Two removable side panels of an equipment cabinet meet at a post halfway along, and both sides of the cabinet should use the same post. That makes 400 a year. Measure from the post's centreline, its outer face and its foot. The base rail below has two M10 weld nuts at 35 mm either side, 30.5 mm in from the outer face. The roof's underside is 2148 mm up, and one M6 screw comes down through it on the centreline, also 30.5 mm in. The panels' edges lie 32 mm either side of the centreline. Their M6 screws are at ±55 mm, at heights of 80, 753, 1426 and 2099 mm. The panels hang from the roof, so the screws only hold them flat. The post goes in after the pipes, and a spanner reaches its foot bolts through the open sides. Once the panels are on, nobody can reach behind it.

The post has to back two rows of screws 110 mm apart, so I make it a flat face 150 mm wide, which leaves 20 mm outside each row. It is 3 mm S235, laser-cut and folded.

Flanges of 30 mm along both edges keep the 2148 mm length straight. At top and bottom a 50 mm flange folds inward: the lower one takes the two M10 foot bolts in 11 mm holes, the upper one the roof screw. All M6 points are 8.7 mm holes for clinch nuts, because there is no access from behind with the panels on.

Everything is symmetrical about the centreline, so the same post fits left and right. The end flanges are 138 mm wide and the side flanges stop 6 mm from each end, so the folds do not meet at the corners. It is powder coated, with the points that bond the panels to earth masked.

The part in FreeCAD (millimetres):

```python
"""Middle post, laid flat: x from its centreline, y up from its foot, its outer face on z = 0.

HEIGHT, BASE_H and ROWS count from the floor; SIDE_Y, MIDDLE_Y and FOOT_Y from the front of the cabinet's base;
FOOT_IN from the cabinet's side, which is SKIN outside the post's face.
"""

import FreeCAD as App
import Part
from FreeCAD import Vector

HEIGHT = 2300
SKIN = 1.5
SHEET = 2
POST_T = 3
BASE_H = 150
EAVES = HEIGHT - SHEET
ROWS = [230 + 673 * n for n in range(4)]  # heights of the panel screws above the floor
SIDE_Y = (364, 1036)
SIDE_SCREW = 281
MIDDLE_Y = 700
FOOT_IN, FOOT_Y = 32, (665, 735)  # bolts of the post's foot
CLEAR_M10 = 11
CLINCH_D = 8.7


def flange(t, x, y, turn, width, depth):
    """The folded edge at x, y that faces `turn`; the inside radius is one thickness."""

    def point(px, pz):
        return Vector(px, -width / 2, pz)

    outer_mid = point(-2 * t + 2 * t * 0.5**0.5, -2 * t + 2 * t * 0.5**0.5)
    inner_mid = point(-2 * t + t * 0.5**0.5, -2 * t + t * 0.5**0.5)
    profile = [
        Part.Arc(point(-2 * t, 0), outer_mid, point(0, -2 * t)),
        Part.LineSegment(point(0, -2 * t), point(0, -depth)),
        Part.LineSegment(point(0, -depth), point(-t, -depth)),
        Part.LineSegment(point(-t, -depth), point(-t, -2 * t)),
        Part.Arc(point(-t, -2 * t), inner_mid, point(-2 * t, -t)),
        Part.LineSegment(point(-2 * t, -t), point(-2 * t, 0)),
    ]
    face = Part.Face(Part.Wire([curve.toShape() for curve in profile]))
    solid = face.extrude(Vector(0, width, 0))
    solid.rotate(Vector(0, 0, 0), Vector(0, 0, 1), turn)
    solid.translate(Vector(x, y, 0))
    return solid


length = EAVES - BASE_H
inner_width, inner_length = 150 - 4 * POST_T, length - 4 * POST_T

post = Part.makeBox(inner_width, inner_length, POST_T, Vector(-inner_width / 2, 2 * POST_T, -POST_T))
flanges = []
for s in (-1, 1):
    flanges.append(flange(POST_T, s * 75, length / 2, 90 - 90 * s, inner_length, 30))
    flanges.append(flange(POST_T, 0, (1 + s) * length / 2, 90 * s, inner_width, 50))
post = post.multiFuse(flanges).removeSplitter()

# bolts of the foot
foot_bolts = [
    Part.makeCylinder(CLEAR_M10 / 2, 2 * POST_T, Vector(y - MIDDLE_Y, -POST_T, SKIN - FOOT_IN), Vector(0, 1, 0))
    for y in FOOT_Y
]

# clinch nuts of the side panels and of the roof
screw_x = [SIDE_Y[0] + SIDE_SCREW - MIDDLE_Y, SIDE_Y[1] - SIDE_SCREW - MIDDLE_Y]
side_nuts = [
    Part.makeCylinder(CLINCH_D / 2, 2 * POST_T, Vector(x, z - BASE_H, -POST_T))
    for x in screw_x
    for z in ROWS
]
roof_nut = Part.makeCylinder(
    CLINCH_D / 2, 2 * POST_T, Vector(0, length - POST_T, SKIN - FOOT_IN), Vector(0, 1, 0)
)

result = post.cut(foot_bolts + side_nuts + [roof_nut])
Part.show(result)
```
